- 10,000 a year, two in each small wooden display car.
- The part spaces the body's lower and upper plates and hands their load to the rear axle.
- Datum: y rearward from the front slots, z up from the lower plate's top face.
- Both plates, 13.5 mm apart and 3 mm thick, have slots of 3.1 x 6 mm, long side lengthwise, at y 0 and y 35. Both end at y 80.
- The rear axle crosses at y 69.5, z 6.75. It is a flat bar, 3 ± 0.1 mm thick and 15.1 mm wide at this part; outboard of it, nothing is wider.
- The nose ends at y -18.
- Load: up to 50 N down onto the axle, from a hand at the body's edge.
- Children of eight assemble it by hand, so a wrong way up should not be possible.

This is an upright plate between two slotted ones, with an axle through it. It is laser cut from 3 mm poplar plywood, which suits the 3.1 mm slots, with the face grain along its length.

The wall is 13.5 mm high and 88 mm long, from y -8 to the tail at y 80. Two tabs on each long edge, 6.06 mm wide and 3 mm long, grip their slots by 0.06 mm. That is light, because many tabs enter the plates together. The edges beside them stop against the plates and set the spacing.

The axle passes through a closed slot of 15 x 3.1 mm, so the wall slides on from the axle's end and grips its width by 0.1 mm. The slot lies at half height and the tabs match top and bottom, so the wall fits either way up. There is 5.2 mm of wood above and below the slot and 3 mm behind it. Bearing pressure is 50 / (15 x 3) = 1.1 MPa.

The part in CadQuery (millimetres):

```python
"""Chassis wall, drawn flat as it lies on the laser.

x runs rearward from the front tabs (the brief's y), y up from the lower plate's top face (the brief's z).
REAR_AXLE_Y, TAIL, CHASSIS_FRONT and CHASSIS_TAB_Y count from the upper plate's front edge, 42 mm ahead of the front tabs.
"""

import cadquery as cq

T = 3  # the axle's slot and the tabs' length follow this: set it to the measured batch of sheet
SPREAD = 0.1  # the sheets of a batch are sorted to T within this
SLOT = T + SPREAD  # the room for the axle's thickness
LIGHT_GRIP = 0.06
LEAD_W, LEAD_L = 0.4, 0.6  # the lead-in on both corners of every tab
WALL_TAB = 6
REAR_AXLE_Y = 114
AXLE_W = 10
REAR_SEAT = 15
REAR_SEAT_Y = (AXLE_W - REAR_SEAT) / 2
WALL_H = 13.5
TAIL = 122
WALL_PITCH = 35
CHASSIS_FRONT = 34
CHASSIS_TAB_Y = 42
UP = 0
DOWN = 180


def tabs(body, width, way, *roots, length=T):
    """Tabs that stand out from their roots and end in a lead-in."""
    half, tip, ramp = width / 2, width / 2 - LEAD_W, length - LEAD_L
    tab = (
        cq.Workplane("XY")
        .polyline([(-half, 0), (half, 0), (half, ramp), (tip, length), (-tip, length), (-half, ramp)])
        .close()
        .extrude(T)
        .rotate((0, 0, 0), (0, 0, 1), way)
    )
    for x, y in roots:
        body = body.union(tab.translate((x, y, 0)))
    return body


def slots(body, width, height, *centres):
    return body.pushPoints(centres).rect(width, height).cutBlind(T)


def wall_tabs(body):
    for way, z in (DOWN, 0), (UP, WALL_H):
        body = tabs(body, WALL_TAB + LIGHT_GRIP, way, (0, z), (WALL_PITCH, z))
    return body


wall = (
    cq.Workplane("XY")
    .box(TAIL - CHASSIS_FRONT, WALL_H, T, centered=False)
    .translate((CHASSIS_FRONT - CHASSIS_TAB_Y, 0, 0))
)
wall = wall_tabs(wall)
wall = slots(wall, REAR_SEAT, SLOT, (REAR_AXLE_Y + REAR_SEAT_Y - CHASSIS_TAB_Y, WALL_H / 2))

result = wall
```
